- One digit wheel of a combination padlock: ten positions, 36° apart, turned by a fingertip.
- Datum: the wheel's axis and its underside; angles from the reading mark.
- It runs on a sleeve of 7.8 mm diameter. A fin on the sleeve, 1.2 mm wide and reaching radius 4.8 mm, drives or follows the wheel. It occupies 0.3 to 1.8 mm above the underside, and leaves downward when the code is changed. At each digit it stands at a multiple of 36°.
- A sprung nose, 1.0 mm in radius and 3 mm wide, presses toward the axis at 198° with about 1.3 N, and must hold each digit.
- The case gives a room 14.6 mm across and 3.5 mm high. Its faces lie 5.9 mm from the axis at front and back.
- Rain, sweat, -20 to 60 °C.
- Three a lock: 1,500,000 a year.

A wheel with ten outer grooves and ten inner notches, wanted 1.5 million times a year, is a job for zinc die casting. All that is cast runs along the axis, so a plain two-part die forms it. Barrel plating with nickel guards against sweat.

At 14 mm across, the rim stands 1.1 mm proud of the case for the fingertip. At 3.2 mm thick it has 0.3 mm of end play.

The grooves are 90° Vs, so the nose rides out equally well both ways. Their bottoms are rounded to 0.4 mm, and the nose rests on the flanks, not the bottom. They start at 18°, which puts a numeral at the reading mark and a groove at the nose.

The fields carry the numerals 0 to 9, one to a field, for on a bare rim no code can be read. They are 2 mm high, and 0.15 mm deep at mid-field, in straight strokes 0.3 mm wide. Above and below them 0.4 mm of the rim stays plain, so the 3 mm nose can't drop into them. The two-part die cannot form them on the rim, so they are rolled in before plating and filled with paint after it.

The notches lie midway between the grooves, where the ring is thickest. They are 1.4 mm wide, 0.2 more than the fin, and widen slightly toward the underside, where the fin enters. The bore is 8.0 mm.

The model, in FreeCAD:

```python
"""Dial. The origin is on the axis at mid-thickness, so the underside lies at z = -1.6; +x points to the reading mark."""

from math import radians, sqrt, tan
import FreeCAD as App
import Part
from FreeCAD import Vector

PLAY = 0.2
DRAFT = 1
CAST_R = 0.3
EDGE_R = 0.2
LEAN = tan(radians(DRAFT))
DIAL_D = 14
DIAL_T = 3.2
DIGITS = 10
GROOVE_W = 1.5
GROOVE_R = 0.4
NUMERAL_H = 2
NUMERAL_W = 1.2
NUMERAL_DEPTH = 0.15
STROKE = 0.3
SLEEVE_D = 7.8
FIN_R = 4.8
FIN_W = 1.2
DIAL_BORE, MESH_W = SLEEVE_D + PLAY, FIN_W + PLAY
OVERCUT = 1  # the cutters run past the far face

ORIGIN, AXIS = Vector(0, 0, 0), Vector(0, 0, 1)


def rounded_rect(length, width, radius, z):
    """Wire of a centred rectangle with rounded corners at height z."""
    x, y = length / 2 - radius, width / 2 - radius
    centres = ((x, y), (-x, y), (-x, -y), (x, -y))
    arcs = [
        Part.makeCircle(radius, Vector(cx, cy, z), AXIS, 90 * i, 90 * (i + 1))
        for i, (cx, cy) in enumerate(centres)
    ]
    edges = []
    for i, arc in enumerate(arcs):
        following = arcs[(i + 1) % 4]
        edges.append(arc)
        edges.append(Part.makeLine(arc.Vertexes[-1].Point, following.Vertexes[0].Point))
    return Part.Wire(edges)


def flared_prism(length, width, radius, height, draft):
    """Rounded rectangle at z = 0 that widens by the draft up (or down) to z = height."""
    grow = abs(height) * tan(radians(draft))
    near = rounded_rect(length, width, radius, 0)
    far = rounded_rect(length + 2 * grow, width + 2 * grow, radius + grow, height)
    return Part.makeLoft([near, far], True, True)


dial = Part.makeCone(
    DIAL_D / 2, DIAL_D / 2 - LEAN * DIAL_T, DIAL_T, Vector(0, 0, -DIAL_T / 2)
)
rims = [edge for edge in dial.Edges if isinstance(edge.Curve, Part.Circle)]
dial = dial.makeChamfer(EDGE_R, rims)
# the seam of the cone goes where a groove removes it
dial = dial.rotated(ORIGIN, AXIS, 180 / DIGITS)

# V grooves of 90 degrees for the detent; a digit's field faces the reading mark
groove = flared_prism(
    GROOVE_W * sqrt(2), GROOVE_W * sqrt(2), GROOVE_R, DIAL_T + OVERCUT, DRAFT
)
groove = groove.rotated(ORIGIN, AXIS, 45)
groove = groove.translated(Vector((DIAL_D + GROOVE_W) / 2, 0, -DIAL_T / 2))
for i in range(DIGITS):
    dial = dial.cut(groove.rotated(ORIGIN, AXIS, (i + 0.5) * 360 / DIGITS))

# ten notches for the fin
bore_depth = DIAL_T + OVERCUT
bore = Part.makeCone(
    DIAL_BORE / 2 + bore_depth * tan(radians(DRAFT / 2)),
    DIAL_BORE / 2,
    bore_depth,
    Vector(0, 0, DIAL_T / 2 - bore_depth),
)
dial = dial.cut(bore)

notches = flared_prism(2 * FIN_R + 2 * PLAY, MESH_W, CAST_R, -bore_depth, DRAFT / 2)
notches = notches.translated(Vector(0, 0, DIAL_T / 2))
for i in range(DIGITS // 2):
    dial = dial.cut(notches.rotated(ORIGIN, AXIS, i * 360 / DIGITS))

# numerals of straight strokes, rolled in after casting; 0 faces the reading mark
across, up = (NUMERAL_W - STROKE) / 2, (NUMERAL_H - STROKE) / 2
level, upright = (NUMERAL_W, STROKE), (STROKE, up + STROKE)
strokes = {
    "a": ((0, up), level),
    "b": ((across, up / 2), upright),
    "c": ((across, -up / 2), upright),
    "d": ((0, -up), level),
    "e": ((-across, -up / 2), upright),
    "f": ((-across, up / 2), upright),
    "g": ((0, 0), level),
    "i": ((0, 0), (STROKE, NUMERAL_H)),
}
numerals = (
    "abcdef", "i", "abged", "abgcd", "fgbc",
    "afgcd", "afgedc", "abc", "abcdefg", "abcdfg",
)
numeral_floor = DIAL_D / 2 - LEAN * DIAL_T / 2 - NUMERAL_DEPTH
for i, letters in enumerate(numerals):
    numeral = None
    for letter in letters:
        (y, z), (width, height) = strokes[letter]
        corner = Vector(numeral_floor, y - width / 2, z - height / 2)
        stroke = Part.makeBox(OVERCUT, width, height, corner)
        numeral = numeral.fuse(stroke) if numeral else stroke
    numeral = numeral.removeSplitter()
    dial = dial.cut(numeral.rotated(ORIGIN, AXIS, i * 360 / DIGITS))

result = dial
Part.show(result)
```
